- Job: carries the upper magnet row of a linear motor and returns its flux.
- Datum: left end, open front edge, underside. Length 504 mm, back edge at y = 105.
- Magnets: 24 blocks of alternating polarity, 18 × 71 × 8 mm, 1.4 T, bonded below with 0.1 mm of epoxy. Pitch 21, first centre x = 10.5, y = 0 to 71, faces 7.8 below the underside.
- Spacer: under y = 74 to 105, solid from y = 84.
- On y = 93: ten M6 clamping screws at x = 18, 70, 122, 174, 226, 278, 330, 382, 434, 486; five M6 mounting screws at x = 44, 148, 252, 356, 460. Heads sit below the top face.
- Two 6 mm dowels at x = 200 and 408, y = 93, up to 6 mm proud.
- Load: 2.8 kN downward over the magnets; the front edge may drop 0.1 mm. A jack at the back edge lowers the loaded plate.
- Up to 18 mm thick. Indoors. 300 a year.

The plate must carry flux, so it is mild steel, milled from flat, ground on both faces and nickel plated. At 11.5 mm thick, an 8 mm counterbore hides a 6 mm screw head and leaves 3.5 mm under it. Half a magnet's flux would give at most 1.4 × 9 / 11.2 = 1.1 T in the steel, but an end magnet has only one neighbour and sends it nearly all its flux. The gap holds the magnet to about 0.75 of its remanence, so the steel there carries up to 0.75 × 1.4 × 18 / 11.2 = 1.7 T, near the knee of mild steel but short of its saturation at about 2 T. The pull bends it to 12 MPa where the solid spacer begins, and the front edge drops about 0.02 mm.

Neighbouring magnets pull each other out of place while the epoxy cures, so each gets a seat 0.3 mm deep and 18.2 mm wide. The seats run on to y = 75.2, which puts the cutter's round corners behind the magnets.

One dowel has a round hole and the other an 8 mm slot, so a small error in their spacing doesn't bind. Both are blind and shut the dowels in. Eight M6 holes in the back edge take the jack, each loaded by prying with 2800 × 69.5 / (8 × 5.75) = 4.2 kN.

The part in CadQuery (millimetres):

```python
"""Upper yoke."""

import math
import cadquery as cq

POLE = 21
POLES = 24
TRACK_L = POLES * POLE  # both yokes, both rows and the spacer
TRACK_W = 105
YOKE_T = 11.5
MAGNET_W = 18
MAGNET_L = 71
SEAT_DEPTH, SEAT_PLAY, SEAT_R = 0.3, 0.1, 4.2  # a shallow seat for each magnet sets the pitch
SEAT_W, SEAT_L = MAGNET_W + 2 * SEAT_PLAY, MAGNET_L + SEAT_R
MAGNET_XS = [(k + 0.5) * POLE for k in range(POLES)]
HOLE_Y = TRACK_W - 12
HOLE_STEP, HOLE_GROUPS = 26, 5
MOUNT_XS = [TRACK_L / 2 + 4 * HOLE_STEP * (k - HOLE_GROUPS // 2) for k in range(HOLE_GROUPS)]
SCREW_XS = [x + side * HOLE_STEP for x in MOUNT_XS for side in (-1, 1)]
M6, M6_CORE, M6_CLEAR = 6, 5, 7
YOKE_CBORE_D = 13
YOKE_CBORE_DEPTH = 8
LEAD_IN = 0.5
DRILL_POINT = 140
DOWEL_D = 6
DOWEL_PILOT = 5.8
BETWEEN_GROUPS_XS = [x + 2 * HOLE_STEP for x in MOUNT_XS[:-1]]
DOWEL_X, DOWEL_SLOT_X = BETWEEN_GROUPS_XS[1::2]
DOWEL_DEPTH, DOWEL_PILOT_DEPTH, DOWEL_SLOT_L = 6, 7, 8
JACK_XS = [x + side * HOLE_STEP / 2 for x in BETWEEN_GROUPS_XS for side in (-1, 1)]
JACK_TAP_DEPTH, JACK_DRILL_DEPTH = 12, 15
OVER = 180
TO_BACK = -90


def point_length(d):
    """Length of a drill's point."""
    return d / 2 / math.tan(math.radians(DRILL_POINT / 2))


def blind_hole(d, depth, pilot_d, pilot_depth, lead_in):
    """A reamed or tapped hole down from z = 0, with its lead-in and the pilot drill's point."""
    return (
        cq.Workplane("XZ")
        .polyline([(0, 0), (0, -pilot_depth - point_length(pilot_d)), (pilot_d / 2, -pilot_depth), (pilot_d / 2, -depth),
                   (d / 2, -depth), (d / 2, -lead_in), (d / 2 + lead_in, 0)])
        .close()
        .revolve(360, (0, 0), (0, 1))
    )


def blind_slot(length, d, depth):
    """A dowel's slot along x, up from z = 0, with its lead-in."""
    lead_in = cq.Workplane("XY").slot2D(length + 2 * LEAD_IN, d + 2 * LEAD_IN).extrude(LEAD_IN, taper=45)
    return cq.Workplane("XY").slot2D(length, d).extrude(depth).union(lead_in)


dowel_hole = blind_hole(DOWEL_D, DOWEL_DEPTH, DOWEL_PILOT, DOWEL_PILOT_DEPTH, LEAD_IN).rotate((0, 0, 0), (1, 0, 0), OVER)
dowel_slot = blind_slot(DOWEL_SLOT_L, DOWEL_D, DOWEL_DEPTH)
jack_hole = blind_hole(M6, JACK_TAP_DEPTH, M6_CORE, JACK_DRILL_DEPTH, LEAD_IN / 2).rotate((0, 0, 0), (1, 0, 0), TO_BACK)

# Open in front; the round corners lie behind the magnet.
seats = (
    cq.Workplane("XY")
    .pushPoints([(x, SEAT_L / 2) for x in MAGNET_XS])
    .rect(SEAT_W, SEAT_L)
    .extrude(SEAT_DEPTH)
    .edges("|Z and >Y")
    .fillet(SEAT_R)
)

yoke = (
    cq.Workplane("XY")
    .box(TRACK_L, TRACK_W, YOKE_T, centered=False)
    .cut(seats)
    .faces(">Z")
    .workplane(origin=(0, 0, YOKE_T))
    .pushPoints([(x, HOLE_Y) for x in SCREW_XS + MOUNT_XS])
    .cboreHole(M6_CLEAR, YOKE_CBORE_D, YOKE_CBORE_DEPTH)
    .cut(dowel_hole.translate((DOWEL_X, HOLE_Y, 0)))
    .cut(dowel_slot.translate((DOWEL_SLOT_X, HOLE_Y, 0)))
)
for x in JACK_XS:
    yoke = yoke.cut(jack_hole.translate((x, TRACK_W, YOKE_T / 2)))

result = yoke
```
